- Carries two idle wheels side by side under the steering fork of a 380 kg vehicle.
- Datum: middle of the axle.
- Fork: two 5 mm steel cheeks, inner faces at ±18, outer at ±23. The axle does not turn in them.
- Wheels: centred at ±80. Each hub has two 20 × 47 × 14 ball bearings with a spacer between; outermost ring faces at ±55 and ±105. The inner rings measure 28.6 outside and must be clamped endwise.
- Load: about 1.2 kN on the pair. On a floor joint one wheel takes it all, doubled by shock: 2.4 kN.
- 150 a year, indoors.

Two sections count under 2.4 kN. At the bearing shoulder the lever is 25 mm: 2,400 × 25 / 785 = 76 MPa in the 20 mm seat. At the cheek it is 57 mm: 2,400 × 57 / 1,726 = 79 MPa in a 26 mm middle. Both are low for S355, which also welds to the cheeks without preheating.

The 26 mm middle is 110 long, so its ends are the bearings' shoulders at ±55. At 26 it stays under the inner ring's 28.6 and cannot rub the seal.

The ends stop at ±104.5, half a millimetre short of the rings, so that an end washer clamps the rings and not the axle. An M8 thread, 18 deep, takes the screw at each end. The part is symmetrical and is turned in two set-ups from bar.

CAD program (FreeCAD, mm):

```python
"""Front axle."""

import FreeCAD as App
import Part
from FreeCAD import Vector

PITCH = {3: 0.5, 4: 0.7, 5: 0.8, 6: 1, 8: 1.25, 10: 1.5, 12: 1.75}
SIDES = (-1, 1)
BEARINGS = {6001: (12, 17.1, 28, 8), 6204: (20, 28.6, 47, 14), 6206: (30, 40.2, 62, 16)}  # bore, inner ring, outside, width
AXLE_SHORT = 0.5
FRONT_W = 50
FRONT_TRACK = 160
FRONT_AXLE_D = 26


def blind_thread(d, z, way, depth):
    """A tapped hole on the axis, entered at z along way (1 or -1): the thread, then the tap drill's run-out and point."""
    core, end = round(d - PITCH[d] + 0.01, 1), depth + 3 * PITCH[d]
    axis = Vector(0, 0, way)
    thread = Part.makeCylinder(d / 2, depth, Vector(0, 0, z), axis)
    drill = Part.makeCylinder(core / 2, end, Vector(0, 0, z), axis)
    point = Part.makeCone(core / 2, 0, 0.3 * core, Vector(0, 0, z + way * end), axis)
    return thread.multiFuse([drill, point]).removeSplitter()


shoulder_z, end, d = (FRONT_TRACK - FRONT_W) / 2, (FRONT_TRACK + FRONT_W) / 2 - AXLE_SHORT, BEARINGS[6204][0]
journals = Part.makeCylinder(d / 2, 2 * end, Vector(0, 0, -end))
journals = journals.makeChamfer(0.75, [e for e in journals.Edges if isinstance(e.Curve, Part.Circle)])
middle = Part.makeCylinder(FRONT_AXLE_D / 2, 2 * shoulder_z, Vector(0, 0, -shoulder_z))
part = middle.fuse(journals).removeSplitter()
for s in SIDES:
    part = part.cut(blind_thread(8, s * end, -s, 18))

result = part.removeSplitter()
Part.show(result)
```
